Design the rotor shaft of a wheel motor that turns at 2,880 rpm and sees up to 2 N m when the wheel is jerked. Measured along the axis from the motor's front face, two 12 × 28 × 8 bearings lie at 2 to 10 mm and 47 to 55 mm. Between them a magnet ring of 40 mm bore and 22 mm length starts at 15 mm and runs inside a 51 mm stator bore with 0.6 mm of air all round. Ahead of the face, a gearbox input with a 10 mm keyed bore reaches from −3.5 to −25 mm. Behind the motor, a brake hub of 10 mm keyed bore lies at 64 to 78 mm and must float along the axis, and an encoder ring of 8 mm bore covers 97.8 to 115.8 mm. Both keys are 3 mm wide. The motor is enclosed; 40 shafts are needed a year.

Everything on this axis must run true, above all the magnets in their narrow air gap. I therefore make shaft and magnet hub in one piece of C45, turned, with the seats ground in one holding.

The diameters step down from the 39.97 mm magnet seat towards both ends, so each part slides on from its own side. A 2 mm collar of about 44 mm diameter stops the magnet ring at 15 mm and still clears the stator. Necks of 16 mm give the bearings their shoulders at 10 and 47 mm.

The bearing seats are 12.01 mm for a light press fit. The gearbox and brake seats are 9.98 mm, so that both hubs slide. Each has a milled keyseat 10 mm long and 1.8 mm deep. Taking only the 8.2 mm left there, 2 N m gives about 19 MPa of shear. The encoder end is 7.98 mm.

CAD program (build123d, mm):

```python
"""Rotor shaft."""

from build123d import *

PLATE = 4.76
SEAT_GRIP = 0.01  # added to the seat of an inner ring; with js6 it comes to about k6
MOTOR_L = 49
MOTOR_BEARING = (12, 28, 8)
MOTOR_BEARING_AT = (2, 47)
STATOR_L = 18
STATOR_AT = 17
MAGNET_BORE = 40
MAGNET_L = 22
SHIELD_T = 11
BRAKE_L = 33
BRAKE_FLANGE = 4
BRAKE_AT = MOTOR_L + SHIELD_T
ENCODER_AT = BRAKE_AT + BRAKE_L + PLATE
ROTOR_END, ROTOR_TIP, ROTOR_NOSE, ROTOR_TAIL = 10, 8, -23, ENCODER_AT + 18
ROTOR_KEY, ROTOR_KEY_AT = (3, 10, 1.8), (-13, BRAKE_AT + 12)  # DIN 6885
CUT = Mode.SUBTRACT


def outline(points, plane=Plane.XZ):
    """A face through the points; (radius, height) for a turned piece."""
    with BuildSketch(plane) as sketch:
        with BuildLine():
            Polyline(*points, close=True)
        make_face()
    return sketch.sketch


def turned(lines):
    return outline(lines[0] + lines[1][::-1])


MAGNET_AT = STATOR_AT - (MAGNET_L - STATOR_L) / 2


def rotor_shaft_lines():
    end, seat, hub, tip, neck = (ROTOR_END - 0.02) / 2, (MOTOR_BEARING[0] + SEAT_GRIP) / 2, (MAGNET_BORE - 0.03) / 2, (ROTOR_TIP - 0.02) / 2, 8
    front, rear, brake = MOTOR_BEARING_AT[0] + MOTOR_BEARING[2], MOTOR_BEARING_AT[1], BRAKE_AT + BRAKE_FLANGE - 1  # the brake's hub floats on its key
    outside = [(end - 0.5, ROTOR_NOSE), (end, ROTOR_NOSE + 0.5), (end, -1), (seat - 0.5, -1), (seat, -0.5), (seat, front), (neck, front), (neck, MAGNET_AT - 2), (hub + 2, MAGNET_AT - 2), (hub + 2, MAGNET_AT), (hub, MAGNET_AT),
               (hub, MAGNET_AT + MAGNET_L - 0.5), (hub - 0.5, MAGNET_AT + MAGNET_L), (neck, MAGNET_AT + MAGNET_L), (neck, rear), (seat, rear), (seat, brake - 0.5), (seat - 0.5, brake), (end, brake),
               (end, ENCODER_AT - 0.3), (end - 0.3, ENCODER_AT), (tip, ENCODER_AT), (tip, ROTOR_TAIL - 0.5), (tip - 0.5, ROTOR_TAIL)]
    return outside, [(0, ROTOR_NOSE), (0, ROTOR_TAIL)]


width, length, deep = ROTOR_KEY
with BuildPart() as shaft:
    revolve(turned(rotor_shaft_lines()), Axis.Z)
    with BuildSketch(Plane.YZ.offset(ROTOR_END / 2)):
        with Locations(*[(0, z) for z in ROTOR_KEY_AT]):
            SlotOverall(length, width, rotation=90)
    extrude(amount=-deep, mode=CUT)

result = shaft.part
```
